A 55 kg chamber module of a wafer dryer rides on this tray, which also catches its leaks. It slides in from the front on tracks that fall 10° to the rear. Millimetres: x from midway between the frame's posts, depth from the front panel's face.

- Posts 406 apart; tracks reach 30 in from each.
- Groove in the panel's back: depth 19 to 25, 410 wide, from 4 below to 26 above the tracks.
- Tracks have M6 threads at x ±183, depth 70, and headed studs at x ±183, depth 539: necks 10 across, 3.3 high. Welding shifts their spacing by up to 1.
- Isolators, M8: x -137 and 113, depth 116 and 328.
- Valve panel, M6: x -72, 48 and 123, depth 392.
- Socket bracket, M3: x -117 and 73, depth 465.
- Earth stud, M4: x 163, depth 170.
- A dam, 19 high, is seal-welded across the floor at depth 526 to 529. Water leaves only through a spout in it, 40 wide, at x 151.
- 120 a year.

Leaks run to the rear by themselves on a 10° slope, so the tray needs raised sides but no front wall. It is a channel of 3 mm stainless 304, laser-cut flat with most of its holes and folded twice. The steel doesn't rust, and the dam and spout can be welded on. The dam closes the rear, ahead of the open slots.

It is 400 mm wide, which leaves 3 mm to each post, and its sides stand 22 mm high. The front edge lies at depth 22, 3 mm inside the panel's groove, so water running down the panel's back drips into the tray.

The rear edge has two open slots that slide under the studs' heads, with 0.3 mm to spare. Their ends stop the module, which pushes down the slope with 55 x 9.81 x sin 10° = 94 N. The left slot is 10.3 mm wide and locates the tray; the right one is 12 and takes up the frame's error. Both mouths widen to 16 mm to find the studs. Two bolts then hold the front.

CAD program (OpenSCAD, mm):

```openscad
// Tray. Its underside is y = 0. x is measured from the chamber's axis, so it is
// the brief's x plus 12; z is minus the depth. Places [u, w] are this x and z.

$fn = 96;
eps = 0.01;

SIDES = [-1, 1];
CLEAR_M8 = 9;
CLINCH_M6 = 8.7;  // hole for a self-clinching nut
AXIS_X = -12;
MID_U = -AXIS_X;
// unbolted, the module draws out forward, and the drains stay
TRAY_B = 400;
TRAY_T = 3;
TRAY_RIM = 22;
TRAY_W = [-22, -550];
TRAY_BOLT_X = 183;
TRAY_BOLT_W = -70;
TRAY_STUD_W = -539;
STUD_NECK = 10;
STUD_HEAD = 18;
STUD_PLAY = 0.3;
STUD_SLOTS = [STUD_NECK + STUD_PLAY, STUD_NECK + 2];  // the wider slot takes up the welded frame's width
TRAY_BOLT_HOLE = 7;
ISOLATOR_U = 125;
SADDLE_W = -90;
BACK_W = -300;
BACK_T = 5;
LUG_H = 13;
MOUNT_W = BACK_W - BACK_T - LUG_H;
MOUNT_T = 20;
ISOLATOR_W = [SADDLE_W - 26, MOUNT_W - MOUNT_T / 2];
ISOLATORS = [for (w = ISOLATOR_W, s = SIDES) [s * ISOLATOR_U, w]];
PANEL_W = -375;
PANEL_FOOT_U = [-60, 60, 135];
PANEL_FEET = [for (u = PANEL_FOOT_U) [u, PANEL_W - 17]];
BRACKET_W = -480;
BRACKET_SCREWS = [for (u = [-105, 85]) [u, BRACKET_W + 15]];
TRAY_EARTH = [175, -170];

// Cuts a profile up through the floor at a place [u, w].
module through_floor(place) {
    translate([place[0], -eps, place[1]])
        rotate([-90, 0, 0])
            linear_extrude(TRAY_T + 2 * eps)
                children();
}

// Round holes through the floor.
module drill(places, d) {
    for (place = places)
        through_floor(place) circle(d = d);
}

// A block from floor to top, with its two lower corners rounded.
module trough(width, floor, top, r) {
    hull() {
        for (s = SIDES)
            translate([s * (width / 2 - r), floor + r]) circle(r);
        translate([-width / 2, top - 1]) square([width, 1]);
    }
}

// Sheet bent up at both sides, at an inner radius of its thickness.
module folded() {
    translate([MID_U, 0, TRAY_W[1]])
        linear_extrude(TRAY_W[0] - TRAY_W[1])
            difference() {
                trough(TRAY_B, 0, TRAY_RIM, 2 * TRAY_T);
                trough(TRAY_B - 2 * TRAY_T, TRAY_T, TRAY_RIM + 1, TRAY_T);
            }
}

// Slot for a stud's neck, open at the tray's end, with a flared mouth.
module stud_slot(slot) {
    reach = TRAY_STUD_W - TRAY_W[1] + STUD_NECK / 2;
    hull()
        for (s = SIDES)
            translate([0, s * (reach - slot / 2)]) circle(d = slot);
    circle(STUD_HEAD / 2 - 1, $fn = 4);
}

difference() {
    folded();
    drill(ISOLATORS, CLEAR_M8);
    drill([for (s = SIDES) [MID_U + s * TRAY_BOLT_X, TRAY_BOLT_W]], TRAY_BOLT_HOLE);
    drill(PANEL_FEET, CLINCH_M6);
    drill(BRACKET_SCREWS, 3);
    drill([TRAY_EARTH], 4);
    for (i = [0, 1])
        through_floor([MID_U + SIDES[i] * TRAY_BOLT_X, TRAY_W[1]])
            stud_slot(STUD_SLOTS[i]);
}
```
